A cable chain follows the bridge of a gantry from front to back. This part joins the chain's moving end to the bridge's foot.

Datum: the middle of the chain's end link; mm to the right and to the rear.

- The link stands on the part and has M3 threads in its underside at (±10, 0). The link is 46 wide.
- The foot's top lies 3 below the link's underside. It starts at −31 and runs left, and at 80 and runs rearward. It has M5 threads at (−51, 95) and (−51, 120).
- The bridge's beam rises at 139 to the rear.
- The cables must be tied down within 40 behind the link, by a tie mount with one M3 screw.
- Load at the link: 30 N down and 30 N along the travel, reversing.
- Dry workshop air. 120 a year.

The chain's underside lies exactly 3 mm above the foot, so a flat 3 mm plate joins the two with no bend and no packing.

The link hangs free, 86 mm from the nearest corner of the foot. There 30 N gives 2,580 N mm. On a strip 50 mm wide and 3 mm thick that is 34 MPa, easy for S235. Steel also gives the tie mount's M3 screw six full turns of thread in the plate itself, 33 mm behind the link's middle.

The outline starts 36 mm wide under the link and spreads to 81 mm over the foot, following the load. It ends 130 mm back, 9 mm short of the beam. Two 5.5 mm holes, 25 mm apart, hold it against turning when the chain reverses. Two 3.4 mm holes take the link's screws from below.

Laser cutting suits a flat shape with one slanted side, and the corners are rounded to 3 mm.

CAD program (build123d, mm):

```python
"""Y tow plate."""

from collections import namedtuple
from build123d import *

EZ = Vector(0, 0, 1)
CLEAR = {3: 3.4, 4: 4.5, 5: 5.5, 6: 6.6, 8: 9}
Link = namedtuple("Link", "pitch height radius width holes swing")
LARGE_LINK = Link(50, 30, 60, 46, 20, 52)
TRAY_T = 3
TIE_GAP = 8
Y_CHAIN_X = 663
Y_CHAIN_END = 690
Y_TOW_SCREWS = [(612, y) for y in (810, 835)]


def grid(dx, dy, z=0, at=(0, 0)):
    """The corners of a rectangle about a point; a side of 0 gives a pair."""
    return [(at[0] + x, at[1] + y, z) for x in sorted({-dx / 2, dx / 2}) for y in sorted({-dy / 2, dy / 2})]


def prism(corners, depth, plane=Plane.XY, r=0, mode=Mode.ADD):
    with BuildSketch(plane, mode=Mode.PRIVATE) as outline:
        Polygon(*corners, align=None)
        if r:
            fillet(outline.vertices(), r)
    extrude(outline.sketch, depth, dir=plane.z_dir, mode=mode)


def boss(spots, d, length, way=EZ, mode=Mode.ADD):
    with Locations(*[Plane(p, z_dir=way).location for p in spots]):
        Cylinder(d / 2, length, align=(Align.CENTER, Align.CENTER, Align.MIN), mode=mode)


def drill(spots, d, depth, way=-EZ):
    boss(spots, d, depth, way, Mode.SUBTRACT)


link, (x, first), (_, last) = Y_CHAIN_END + LARGE_LINK.pitch / 2, *Y_TOW_SCREWS
left = x - Y_CHAIN_X - 12
with BuildPart() as plate:
    prism([(-18, -10), (18, -10), (18, last - link + 10), (left, last - link + 10), (left, first - link - 20), (-18, 20)], TRAY_T, r=3)
    drill(grid(LARGE_LINK.holes, 0, TRAY_T), CLEAR[3], TRAY_T)
    drill([(0, LARGE_LINK.pitch / 2 + TIE_GAP, TRAY_T)], 3, TRAY_T)
    drill([(x - Y_CHAIN_X, y - link, TRAY_T) for x, y in Y_TOW_SCREWS], CLEAR[5], TRAY_T)

result = plate.part
```
